The left half of an exoskeleton's corset hangs on this rib, which must stand clear of the wearer's side and run back to two slides behind him. From the slides' common front face, the middle of the back and the hip axis (x forward, y left, z up), its lower end meets one slide at y = 145, z = 76 with an M5 screw from behind, its upper end lies against the other at y = 70 with an M4 screw at z = 462, and the corset is screwed on from outside with four M4 screws at x = 73.5, z = 114, 156, 198 and 240, on a surface at y = 149.8. If the wearer's legs give way his trunk pushes forward on those four with 300 N; a second rib runs 12 mm further in, and 100 a year are made.

One bent rod joins all three places without welds. I use 9.525 mm 6061-T6, with every bend on a 30 mm radius so that one tool does them all. These bends stretch the outer fibre by 16%, which can crack bar that is already in T6, so the rod is bought as T4, bent, and then aged to T6.

The rod leaves the lower slide straight forward, turns up at x = 73.5 and stays upright past the corset screws, so these sit on a straight length. It then slants back and inward, and ends upright against the upper slide. The lower end is tapped M5, 13 mm deep, and the cross holes are tapped M4 in a jig after bending.

With both ends taken as hinges, the four screws bend the rod with 17.6 N m. At the cross hole that is about 236 MPa, against a yield near 276. The margin is small, but the screwed lower end is stiffer than a hinge and lowers it. A thicker rod would narrow the gap to the second rib.

CAD program (build123d, mm):

```python
"""Side rib left. Here x counts from the hip axis, 95.48 forward of the slides' front face; y and z are as in the brief."""

from math import radians, sin, tan
from build123d import *

PITCH = {2: 0.4, 2.5: 0.45, 3: 0.5, 4: 0.7, 5: 0.8, 6: 1, 8: 1.25, 10: 1.5, 20: 2.5}
BACK_X, BACK_T = -105, 4.76
RIB_D, RIB_BEND, RIB_GAP = 9.525, 30, 12
RIB_X, RIB_Y, RIB_TOP_Y = -22, 145, 70
SLIDE_T = 4.76
FOOT_SLIDE_Z = 82
RIB_ROOT = BACK_X + BACK_T + SLIDE_T
RIB_PATH, REAR_RIB_PATH = [[*((x, RIB_Y, FOOT_SLIDE_Z - RIB_GAP / 2 + gap) for x in (RIB_ROOT, RIB_X - gap)), (RIB_X - gap, RIB_Y, 285 - 1.5 * gap),
                            *((RIB_ROOT + RIB_D / 2, RIB_TOP_Y - gap, z) for z in (425, 475))] for gap in (0, RIB_GAP)]
RIB_TOP_SCREW = 462
STAY_SCREWS = (114, 156, 198, 240)
CORSET_Y = RIB_Y + RIB_D / 2


def rounded_path(corners, radii, closed):
    """Lines through the corners, joined by arcs of those radii."""
    ends, edges = [], []
    for k, (corner, radius) in enumerate(zip(corners, radii)):
        if not radius:
            ends.append((corner, None, corner))
            continue
        back, on = (corners[k - 1] - corner).normalized(), (corners[(k + 1) % len(corners)] - corner).normalized()
        half = radians(back.get_angle(on)) / 2
        crown = corner + (back + on).normalized() * (radius / sin(half) - radius)
        ends.append((corner + back * (radius / tan(half)), crown, corner + on * (radius / tan(half))))
    for k, (first, crown, last) in enumerate(ends):
        if crown is not None:
            edges.append(Edge.make_three_point_arc(first, crown, last))
        following = ends[(k + 1) % len(ends)][0]
        if (closed or k + 1 < len(ends)) and (following - last).length > 1e-6:
            edges.append(Edge.make_line(last, following))
    return edges


def outline(points):
    """A face within corners (x, y) or (x, y, radius)."""
    area = sum(a[0] * b[1] - a[1] * b[0] for a, b in zip(points, [*points[1:], points[0]]))
    points = points if area > 0 else points[::-1]
    return Face(Wire(rounded_path([Vector(p[0], p[1]) for p in points], [p[2] if len(p) > 2 else 0 for p in points], True)))


def drill(mouths, way, d, depth, lead=0.0, head=None, far_lead=0.0):
    """Holes from those points along way. lead: a chamfer or countersink at the mouth; head: (diameter, depth) of a wider first step."""
    r = d / 2
    first = head[0] / 2 if head else r
    profile = [(0, 0), *([(first + lead, 0), (first, lead)] if lead else [(first, 0)])]
    if head:
        profile += [(first, head[1]), (r, head[1])]
    profile += [*([(r, depth - far_lead), (r + far_lead, depth)] if far_lead else [(r, depth)]), (0, depth)]
    cutter = Solid.revolve(Plane.XZ * outline(profile), 360, Axis.Z)
    add([Plane(origin=mouth, z_dir=way).location * cutter for mouth in mouths], mode=Mode.SUBTRACT)


def tap(mouths, way, d, depth):
    """Blind tapped holes, drilled three pitches deeper than the thread."""
    drill(mouths, way, d - PITCH[d], depth + 3 * PITCH[d], head=(d, depth))


X = Vector(1, 0, 0)
Y = Vector(0, 1, 0)


def bent_rod(corners, d, radius):
    path = Wire(rounded_path([Vector(p) for p in corners], [0, *[radius] * (len(corners) - 2), 0], False))
    sweep(Plane(origin=corners[0], z_dir=Vector(corners[1]) - Vector(corners[0])) * Face(Wire.make_circle(d / 2)), path)


with BuildPart() as part:
    bent_rod(RIB_PATH, RIB_D, RIB_BEND)
    tap([RIB_PATH[0]], X, 5, 13)
    drill([(RIB_ROOT, RIB_TOP_Y, RIB_TOP_SCREW)], X, 4, RIB_D)
    drill([(RIB_X, CORSET_Y, z) for z in STAY_SCREWS], -Y, 4, RIB_D)

result = part.part
```
